Each jaw of a locking clamp ends in a swivelling foot that spreads 1,000 N over the work. The jaw's tip is 5.5 or 5.6 mm thick and round, with a 9.15 mm radius about the axis of a 5 mm rivet. Its own hole is 5.4 mm, so it can float on that rivet. The rivet's heads stand 8.8 mm apart. The tip's flanks, which slope 15° on one side and 25° on the other, should end the tilt by meeting the foot. The whole clamp may be 20 mm thick, and the foot may be up to 26 mm long. It should not dig into sheet metal or wood, and it meets weld spatter. There are two in each clamp, so 200,000 a year.

The tip should press straight on the foot's sole, so that the rivet and ears only carry the pad. The inside of the sole is 9.2 mm from the rivet's axis. The tip closes that 0.05 mm gap long before the 0.2 mm of play all round the rivet in its hole is used up.

The sole is wider than the jaw, yet the ears must stand close to it, 5.8 mm apart. So each side of the sheet is folded back over the sole and then turned up as an ear. One strip makes the whole pad, with no weld. The folds stay open by one sheet thickness, and the pad is 18 mm wide over them.

It is 1.5 mm DC01, soft enough for these bends, made in a progressive die, then case hardened and plated. The sole is 24 mm long with round ends, and spreads 1,000 N to about 3.5 MPa. The ears have 5.15 mm holes and rounded tops.

The part in FreeCAD (millimetres):

```python
"""Pad. About its rivet; the face looks toward -y. Each side is folded back, then turned up as an ear."""

import math

import FreeCAD as App
import Part
from FreeCAD import Vector

JAW_T = 5.5
SHEET_T = 1.5
SIDE_PLAY = 0.15
INSIDE = JAW_T / 2 + SIDE_PLAY  # half the width between the ears
HOLE_D = 5.15
PAD_L, TONGUE_W, EAR_W = 24, 13, 15
PAD_RISE, EAR_RISE = 10.7, 8.2  # from the face to the rivet, and to the middle of the ear's round
FOLD_Z, FOLD_R = 6.75, SHEET_T / 2  # the folds stay open by one thickness
PAD_HALF = FOLD_Z + FOLD_R + SHEET_T

bend = FOLD_R + SHEET_T  # outer radius of the folds
shoe = -PAD_RISE + SHEET_T  # the inner side of the face sheet
back = shoe + 2 * FOLD_R  # the near side of the sheet folded back
ear_y, ear_z = back + bend, INSIDE + bend  # the centre of the ear's bend


def prism(edges, direction):
    return Part.Face(Part.Wire(edges)).extrude(direction)


def arc(a, b, c):
    return Part.Arc(a, b, c).toShape()


def line(a, b):
    return Part.LineSegment(a, b).toShape()


def at(y, z):
    return Vector(-EAR_W, y, z)


fold_y = shoe + FOLD_R
diag = math.sqrt(0.5)

half = prism(
    [
        line(at(-PAD_RISE, 0), at(-PAD_RISE, FOLD_Z)),
        arc(at(-PAD_RISE, FOLD_Z), at(fold_y, PAD_HALF), at(back + SHEET_T, FOLD_Z)),
        line(at(back + SHEET_T, FOLD_Z), at(back + SHEET_T, ear_z)),
        arc(
            at(back + SHEET_T, ear_z),
            at(ear_y - FOLD_R * diag, ear_z - FOLD_R * diag),
            at(ear_y, INSIDE + SHEET_T),
        ),
        line(at(ear_y, INSIDE + SHEET_T), at(EAR_W, INSIDE + SHEET_T)),
        line(at(EAR_W, INSIDE + SHEET_T), at(EAR_W, INSIDE)),
        line(at(EAR_W, INSIDE), at(ear_y, INSIDE)),
        arc(
            at(ear_y, INSIDE),
            at(ear_y - bend * diag, ear_z - bend * diag),
            at(back, ear_z),
        ),
        line(at(back, ear_z), at(back, FOLD_Z)),
        arc(at(back, FOLD_Z), at(fold_y, FOLD_Z + FOLD_R), at(shoe, FOLD_Z)),
        line(at(shoe, FOLD_Z), at(shoe, 0)),
        line(at(shoe, 0), at(-PAD_RISE, 0)),
    ],
    Vector(2 * EAR_W, 0, 0),
)
pad = half.fuse(half.mirror(Vector(0, 0, 0), Vector(0, 0, 1))).removeSplitter()

r = EAR_W / 2
round_y = EAR_RISE - PAD_RISE
a = Vector(-r, round_y, -EAR_W)
b = Vector(-r, round_y - EAR_W, -EAR_W)
c = Vector(r, round_y - EAR_W, -EAR_W)
d = Vector(r, round_y, -EAR_W)
ear_round = prism(
    [line(a, b), line(b, c), line(c, d), arc(d, Vector(0, round_y + r, -EAR_W), a)],
    Vector(0, 0, 2 * EAR_W),
)

r = TONGUE_W / 2
x = PAD_L / 2 - r
a = Vector(-x, -PAD_RISE, -r)
b = Vector(x, -PAD_RISE, -r)
c = Vector(x, -PAD_RISE, r)
d = Vector(-x, -PAD_RISE, r)
tongue = prism(
    [
        line(a, b),
        arc(b, Vector(PAD_L / 2, -PAD_RISE, 0), c),
        line(c, d),
        arc(d, Vector(-PAD_L / 2, -PAD_RISE, 0), a),
    ],
    Vector(0, SHEET_T, 0),
)
rivet_hole = Part.makeCylinder(HOLE_D / 2, 2 * PAD_HALF, Vector(0, 0, -PAD_HALF))

result = pad.common(ear_round).fuse(tongue).cut(rivet_hole).removeSplitter()
Part.show(result)
```
